A drive unit inside a toy ball is steadied by small idle rollers that run on the ball's bore.

- The bore is polypropylene with a 19.5 mm radius. The roller's pin lies 17.5 mm from the ball's centre and is steel, 1.0 mm across.
- The roller turns between two thrust faces 2.8 mm apart, placed evenly about the ball's middle plane.
- The usual load is 0.43 N. All of it can fall on one roller, which makes 0.86 N.
- The ball turns at 464 rpm, so the roller turns at about 4,500.
- When the unit turns on the spot, the roller is dragged sideways over the bore. It must slide then, not grip or scratch.
- It crosses a small step where the ball's halves meet.
- It runs dry, and quietly.
- Two per ball, 400,000 a year.

The roller has to roll one way and slide the other, which rules out a rubber tread. Smooth moulded nylon does both, and it runs dry on a steel pin. Even with the full 0.86 N on one roller, the pressure on the pin is below 0.5 MPa.

The pin's place sets the radius: 19.5 − 17.5 = 2 mm. The width is 2.6 mm, which leaves 0.1 mm to each thrust face.

A straight cylinder would touch the round bore with its two edges. The tread is therefore crowned with an 8 mm radius, much tighter than the bore, so that it touches at the middle. Edges rounded by 0.2 mm help it over the step and keep it from scraping when dragged sideways.

The bore is 1.1 mm, for 0.1 mm of running play. Both ends have a lead-in, so the roller can go onto its pin either way round.

CAD program (build123d, mm):

```python
"""Roller."""

from build123d import *

LEAD_IN = 0.3
PIN_D = 1
RUNNING = 0.1
ROLLER_R = 2
ROLLER_W = 2.6
ROLLER_CROWN = 8
ROLLER_EDGE = 0.2


def led_hole(d, depth, lead_in=LEAD_IN):
    """A bore down from the origin, with a lead-in at its mouth."""
    with BuildPart() as bore:
        with BuildSketch(Plane.XZ):
            Polygon((0, 0), (0, -depth), (d / 2, -depth), (d / 2, -lead_in), (d / 2 + lead_in / 2, 0), align=None)
        revolve(axis=Axis.Z)
    return bore.part


FLIP = Rot(180, 0, 0)

with BuildPart() as roller:
    with BuildSketch(Plane.XZ) as section:
        with Locations((ROLLER_R - ROLLER_CROWN, 0)):
            Circle(ROLLER_CROWN)
        Rectangle(2 * ROLLER_R, ROLLER_W, align=(Align.MIN, Align.CENTER), mode=Mode.INTERSECT)
        fillet(section.vertices().filter_by(lambda v: v.X > 1 and abs(v.Y) > 1), ROLLER_EDGE)
    revolve(axis=Axis.Z)
    add([way * Pos(0, 0, ROLLER_W / 2) * led_hole(PIN_D + RUNNING, ROLLER_W / 2) for way in (Location(), FLIP)], mode=Mode.SUBTRACT)

result = roller.part
```
